Job: join a slim gripper to a robot's standard tool face, so that the gripper comes off and goes back in the same place. One per robot, 1,500 a year.

Datum: the tool face and its axis.

Robot side, ISO 9409-1-31.5-4-M5: four M5 threads on a 31.5 mm circle at 45°, a central recess 20 H7 and 6 deep, and a 5 mm dowel at (15.75, 0) standing 13 mm out of the face.

Gripper side: a round foot 52 mm across with a spigot 16 mm across and 2 high, and four holes for M3 screws at (±11, ±19). The foot goes on after the adapter is fixed, and must sit flat.

The joint sees up to 8 N m about the axis and about the same across it. Dry indoor use.

Two fits on one axis make this a lathe part. I turn it from 6061-T6 bar, then drill, ream and tap it on the mill.

It is a disc 60 mm across and 14 mm thick. On the robot side a spigot of 19.96 mm enters the 20 mm recess. It is 5.5 mm long, so the flat face seats before the spigot bottoms. On the other side a pocket 16 mm across and 3 mm deep centres the gripper's foot.

The thickness comes from the M5 screws: 5 mm under the heads and 9 mm of counterbore, which buries the heads well below the face that the foot covers. The M3 threads are 7 mm deep and miss those counterbores by 1.6 mm.

The dowel's hole is reamed right through. If the screws ever slipped, the dowel would take 8 / 0.01575 = 510 N, little for a 5 mm pin.

The hole runs through so that the same dowel can set the angle of the gripper's foot. As drawn it does not, and the gripper does not go back in the same place: the pocket only centres the foot, and the M3 screws, with 0.2 mm of play round each, 22 mm from the axis, let it sit 0.5° off either way. A dowel standing 13 mm out ends 1 mm short of the foot. So before this is made, I need from the tool face's designer one 4 mm longer, to stand 17 mm out, and from the gripper's designer a hole reamed 5 H7 right through the foot at (15.75, 0). It takes the dowel's last 3 mm, and the foot, 4 mm thick, still sits flat.

The model, in FreeCAD:

```python
"""Gripper adapter."""

import math
import FreeCAD as App
import Part
from FreeCAD import Vector

LEAD_IN = 0.5
PILOT_PLAY = 0.04
PITCH = {2: 0.4, 2.5: 0.45, 3: 0.5, 4: 0.7, 5: 0.8, 8: 1.25}
CLEARANCE = {2: 2.4, 2.5: 2.9, 3: 3.4, 4: 4.5, 5: 5.5, 8: 9}
COUNTERBORE = {2.5: 5, 3: 6.2, 4: 8, 5: 9.5}


def polar(r, angle):
    return r * math.cos(math.radians(angle)), r * math.sin(math.radians(angle))


def bolt_circle(d, count, start=0):
    return tuple(polar(d / 2, start + 360 * k / count) for k in range(count))


def pair(x, y):
    return (x, -y), (x, y)


def rod(d, z0, z1, spots):
    """Cylinders from z0 to z1."""
    return [Part.makeCylinder(d / 2, z1 - z0, Vector(x, y, z0)) for x, y in spots]


def turned(*corners):
    """A section of corners (diameter, z) or (diameter, z, chamfer), revolved about z."""
    plain, points = [Vector(c[0] / 2, 0, c[1]) for c in corners], []
    for k, (corner, p) in enumerate(zip(corners, plain)):
        if corner[2:]:
            for n in (k - 1, k + 1):
                direction = (plain[n % len(plain)] - p).normalize()
                points.append(p + direction * corner[2])
        else:
            points.append(p)
    section = Part.Face(Part.makePolygon(points + points[:1]))
    return section.revolve(Vector(0, 0, 0), Vector(0, 0, 1), 360)


TOOL_PCD = 31.5
TOOL_RECESS = 20
TOOL_STEP = 6
DOWEL = 5
DOWEL_SPOT = ((TOOL_PCD / 2, 0),)  # reamed through, for a dowel standing 17 out to reach the gripper's foot
ADAPTER_SCREWS = bolt_circle(TOOL_PCD, 4, 45)
ADAPTER_SCREW_D, ADAPTER_GRIP = 5, 5
ADAPTER_D, ADAPTER_T, STEM_PILOT, STEM_SPIGOT = 60, 14, 16, 2
STEM_T = 4
STEM_SCREWS = pair(-11, 19) + pair(11, 19)
STEM_SCREW_D, STEM_SCREW_LENGTH = 3, 10

thread_end = ADAPTER_T - (STEM_SCREW_LENGTH - STEM_T + 2 * PITCH[STEM_SCREW_D])
pilot_end = thread_end - 2 * PITCH[STEM_SCREW_D]

GRIPPER_ADAPTER_CUTS = [
    # adapter screws: counterbore and clearance
    *rod(COUNTERBORE[ADAPTER_SCREW_D], ADAPTER_GRIP, ADAPTER_T, ADAPTER_SCREWS),
    *rod(CLEARANCE[ADAPTER_SCREW_D], 0, ADAPTER_GRIP, ADAPTER_SCREWS),
    # dowel hole
    *rod(DOWEL, 0, ADAPTER_T, DOWEL_SPOT),
    # stem screws: thread and pilot
    *rod(STEM_SCREW_D, thread_end, ADAPTER_T, STEM_SCREWS),
    *rod(STEM_SCREW_D - PITCH[STEM_SCREW_D], pilot_end, thread_end, STEM_SCREWS),
]

spigot, floor = TOOL_RECESS - PILOT_PLAY, ADAPTER_T - STEM_SPIGOT - 1

result = turned(
    (0, 0.5 - TOOL_STEP),
    (spigot, 0.5 - TOOL_STEP, LEAD_IN),
    (spigot, 0),
    (ADAPTER_D, 0, LEAD_IN),
    (ADAPTER_D, ADAPTER_T, LEAD_IN),
    (STEM_PILOT, ADAPTER_T, 0.3),
    (STEM_PILOT, floor),
    (0, floor),
)
for tool in GRIPPER_ADAPTER_CUTS:
    result = result.cut(tool)
result = result.removeSplitter()
Part.show(result)
```
